A toy robot's left shoulder is a hollow ball that turns with the arm; this is its front half, closed on a rear half at the seam through the shoulder axis by two screws, 13.8 mm above and 13.2 below that axis. Along the axis, outward from the arm's middle, the torso ends at −19; a hub shaft, 9.5 mm thick there, enters, with a 13.5 mm flange from −16 to −12.5 that must hold the ball on and carries a stop lug reaching 10.4 from the axis (its stop is in the rear half), detent teeth to 4 and a 9 mm stub to 6.8, while a leaf spring 28 long and 1.4 thick crosses the teeth front to rear, 6.4 above the axis. The upper arm, 24 wide with its top 7.4 below the axis, hangs by a 5.4 mm eye on the lower screw's boss and has two 3.56 mm guide holes 14.2 apart, 12.2 below, the inner one slotted by 0.4 toward the other; a trim plate is glued on in front, a child may pull outward with 90 N, and we need 100,000 a year.

The two halves must trap a hub, a spring and an arm without further fasteners, so I mould the piece in ABS with 2 mm walls and let the seam pass through every bearing. The hub's bore, 10.2 mm, is then half round in each piece and needs no side core.

The flange is wider than that bore. The end wall leans 2.6° inside for draft, so the flange and its lug bear on it with their rims, not with a full ring. What counts is the wall's bending: 90 N on the flange's rim, 4.05 mm inside the wall's root, is 365 N mm on 68 mm of 2 mm wall, or 8 MPa. Three times that on one side would still stay below the 40 MPa or so at which ABS yields. A rib 1.6 mm thick carries the outer stub in 9.2 mm, so the ball has two bearings and can tilt only by their play, about 1°.

The leaf spring's front end lies in a pocket whose roof holds it down 12.5 mm from the axis and flares inward of that, so that closing the ball presses the spring into place. The lower screw boss is 5 mm and carries the arm's eye. Two drafted 3.5 mm pegs enter the guide holes and stop the arm from swinging sideways. The front is cut flat, with an upright seat for the trim plate.

The two round studs on the outer side would be over 4 mm thick if they were solid, twice the wall, and would sink and slow the cooling. So I core each from inside with a drafted pin, 3.4 mm across at 10 mm in front of the seam, which tapers from there to 1 mm across at 11.8 mm; this leaves about 2 mm round the pin and in front of its tip, and 1.3 mm at the step in the stud's face. A flat end at 10 mm would leave 3.8 mm in the stud's middle.

CAD program (CadQuery, mm):

```python
"""Left pod front: the front half of the left shoulder's ball. +x is outward and -y is the front.

Heights are drawn from the toy's floor, with the shoulder axis at 176. CHEST, FLANGE_X and STAR_X count from the toy's middle, 59.5 inward of the arm's.
The finished part has its origin on the shoulder axis, at the arm's middle.
"""

from math import cos, radians, sin, tan
import cadquery as cq

SHOULDER_Z = 176
ARM_X = 59.5
WALL = 2
DRAFT = 0.6
SCREW_PILOT = 1.9
BOSS_D = 5
PEG_D = 2.4
PEG_PLAY = 0.06  # room for solvent cement


def polar(r, angle, about=(0, 0)):
    return about[0] + r * cos(radians(angle)), about[1] + r * sin(radians(angle))


def rect(u0, u1, v0, v1):
    return [(u0, v0), (u1, v0), (u1, v1), (u0, v1)]


def inset_points(points, inset):
    """A counterclockwise outline, moved inward."""
    ways = [(cq.Vector(*q) - cq.Vector(*p)).normalized() for p, q in zip(points, [*points[1:], points[0]])]
    moved = []
    for k, p in enumerate(points):
        a, b = ways[k - 1], ways[k]
        shift = inset / (1 + a.dot(b))
        moved.append((p[0] - (a.y + b.y) * shift, p[1] + (a.x + b.x) * shift))
    return moved


def stack(points, steps):
    """An outline of (x, z) carried through steps of (y, inset)."""
    wires = [cq.Wire.makePolygon([(x, y, z) for x, z in inset_points(points, inset)], close=True) for y, inset in steps]
    return cq.Workplane(obj=cq.Solid.makeLoft(wires, True))


def pad(points, start, end, draft=DRAFT, inset=0):
    """An outline extruded along y from start to end; it narrows by the draft, or widens if that is negative."""
    return stack(points, [(start, inset), (end, inset + abs(end - start) * tan(radians(draft)))])


def lathe(axis, at, profile):
    """A profile of (radius, level), revolved; at is (y, z), (x, z) or (x, y)."""
    u, v = at
    c, s = polar(1, 37)
    origin, radial, along = {
        "X": ((0, u, v), (0, c, s), (1, 0, 0)),
        "Y": ((u, 0, v), (c, 0, s), (0, 1, 0)),
        "Z": ((u, v, 0), (c, s, 0), (0, 0, 1)),
    }[axis]
    plane = cq.Plane(origin, radial, cq.Vector(*radial).cross(cq.Vector(*along)))
    points = [(0, profile[0][1]), *profile, (0, profile[-1][1])]
    return cq.Workplane(plane).polyline(points).close().revolve(360, (0, 0), (0, 1))


def post(axis, at, d, start, end, draft=DRAFT):
    return lathe(axis, at, [(d / 2, start), (d / 2 - abs(end - start) * tan(radians(draft)), end)])


def peg(axis, at, d, start, end, lead=0.3, draft=0):
    """A pin with a lead-in chamfer at its end."""
    r = d / 2 - (abs(end - start) - lead) * tan(radians(draft))
    return lathe(axis, at, [(d / 2, start), (r, end - lead * (1 if end > start else -1)), (r - lead, end)])


CHEST_X = 40.5
HUB_D = 10

POD_R = 20
POD_X = 0.5  # the ball's centre
POD_INNER = CHEST_X + 0.5 - ARM_X
POD_FACE = (15.2, 14)  # the front flat: distance from the centre, tilt downward
POD_CAP = (189.3, 194)
POD_STUDS = [(16.3, 179.3), (16.3, 170)]
POD_SCREWS = [(0, 189.8), (0, 162.8)]
POD_PILOTS = [9.8935, 10.113]  # depths of the screws' bores, 0.2 short of the room's front
POD_PLATE = [(5.9, 176), (8.2, 184.7), (0, 186.6), (-8.2, 184.7), (-5.9, 176)]
POD_PLATE_R = 25  # at the top corner
POD_PLATE_Y = -16.2
POD_PLATE_PEGS = [(0, 178.6)]
STAR_X = (52.2, 63.5)  # the detent's teeth
STUB_D = 9
LEAF = (28, 1.4, SHOULDER_Z + 6.4)  # length, thickness, underside
LEAF_SPAN = 25
LEAF_LEAD = (0.5, 0.9)  # chamfer on its ends and flare of its seats, which press it down as the pod closes
ARM_W = 12
ARM_D = 10
ARM_Z = (133, 168.6)
ARM_PEGS = [(s * 7.1, 163.8) for s in (1, -1)]  # in each half of the pod; they keep the upper arm from swinging sideways on its eyes
ARM_PEG_D = 3.5
ARM_PEG_Y = (13.5, 7.8)  # root and tip, from the seam


def pod_ball(wall):
    r, neck = POD_R - wall, 12.2 - 0.7 * wall
    ball = (
        cq.Workplane("XY")
        .moveTo(POD_X + r, 0)
        .threePointArc((POD_X, r), polar(r, 128, (POD_X, 0)))
        .lineTo(POD_INNER + wall + 0.45, neck)
        .lineTo(POD_INNER + wall, 1)
        .lineTo(POD_INNER + wall, 0)
        .close()
        .revolve(360, (0, 0), (1, 0))
    )
    ledge = POD_CAP[0] - SHOULDER_Z - wall
    ball = ball.intersect(lathe("Z", (0, 0), [(25, -25), (25, ledge - 1.8), (0.4, ledge + 2.4)]))
    return ball.translate((0, 0, SHOULDER_Z))


def pod_cap(wall):
    low, top = POD_CAP
    cap = lathe("Z", (0, 0), [(13.4 - wall, low - 2 - wall), (11.6 - wall, top - 0.5 - wall), (0.4, top - wall)])
    return cap.edges(cq.selectors.RadiusNthSelector(1)).fillet(0.8)


def pod_flat(wall):
    distance, tilt = POD_FACE
    return (
        cq.Workplane("XY")
        .box(200, 100, 200)
        .translate((0, wall - distance - 50, 0))
        .rotate((0, 0, 0), (1, 0, 0), tilt)
        .translate((0, 0, SHOULDER_Z))
    )


def pod_plate(start, end, draft, inset):
    return pad(POD_PLATE, start, end, draft, inset).edges(">Z").fillet(POD_PLATE_R - inset)


length, thick, under = LEAF
star = [x - ARM_X for x in STAR_X]
roof, flare, mouth = under + thick + 0.03, LEAF_LEAD[1], LEAF_SPAN / 2 - 1.3
pocket = [(-9, under - 0.2), (-length / 2 - 0.1, under - 0.2), (-length / 2 - 0.1, roof), (-LEAF_SPAN / 2, roof), (-mouth, roof + flare), (-9, roof + flare)]

outside = pod_ball(0).union(pod_cap(0)).cut(pod_flat(0))
for p in POD_STUDS:
    outside = outside.union(lathe("Y", p, [(3.9, 0.4), (3.7, -10.4), (2.9, -11.7), (2, -11.9), (1.7, -13), (0.4, -13.8)]))
outside = outside.cut(pod_plate(POD_PLATE_Y, -22, -DRAFT, -0.12))
outside = outside.union(pod_plate(-14, POD_PLATE_Y, DRAFT, 0.1))

room = pod_ball(WALL).union(pod_cap(WALL)).cut(pod_flat(WALL))
room = room.cut(pod_plate(POD_PLATE_Y + 1.6, -22, -DRAFT, -1.4))
for p in POD_PLATE_PEGS:
    room = room.union(post("Y", p, PEG_D + PEG_PLAY, -13, POD_PLATE_Y - 1, 0))
for p in POD_STUDS:
    room = room.union(lathe("Y", p, [(1.8, 0.4), (1.7, -10), (0.5, -11.8)]))  # cores the studs out
room = room.union(stack(rect(-ARM_W - 0.15, ARM_W + 0.15, 150, ARM_Z[1] + 0.2), [(0.4, 0), (1.9 - ARM_D, 0.08), (-ARM_D - 0.15, 2)]))
for p in ARM_PEGS:
    room = room.cut(peg("Y", p, ARM_PEG_D, -ARM_PEG_Y[0], -ARM_PEG_Y[1], draft=DRAFT))
room = room.cut(pad(rect(star[1] + 0.4, star[1] + 2, SHOULDER_Z - 6.5, SHOULDER_Z + 6), 0.5, -21, -DRAFT))  # bearing rib
room = room.cut(pad(rect(star[0] - 1.3, star[1] + 1.3, under - 1.4, roof + flare + 1), -mouth, -21, -DRAFT))  # the leaf's seat
room = room.union(
    cq.Workplane("YZ", origin=(star[0] - 0.1, 0, 0)).polyline(pocket).close().extrude(star[1] - star[0] + 0.2)
)  # its ends are free to tilt
room = room.union(post("X", (0, SHOULDER_Z), HUB_D + 0.2, POD_INNER - 1, POD_INNER + 3, 0))
room = room.union(post("X", (0, SHOULDER_Z), STUB_D + 0.2, star[1], star[1] + 3, 0))

# screw bosses and their bores
for p in POD_SCREWS:
    room = room.cut(post("Y", p, BOSS_D, 0.5, -45, -DRAFT))
for p, deep in zip(POD_SCREWS, POD_PILOTS):
    room = room.union(post("Y", p, SCREW_PILOT, 1, -deep))

front = cq.Workplane("XY").box(200, 100, 200).translate((0, -50, SHOULDER_Z))
result = outside.intersect(front).cut(room).translate((0, 0, -SHOULDER_Z))
```
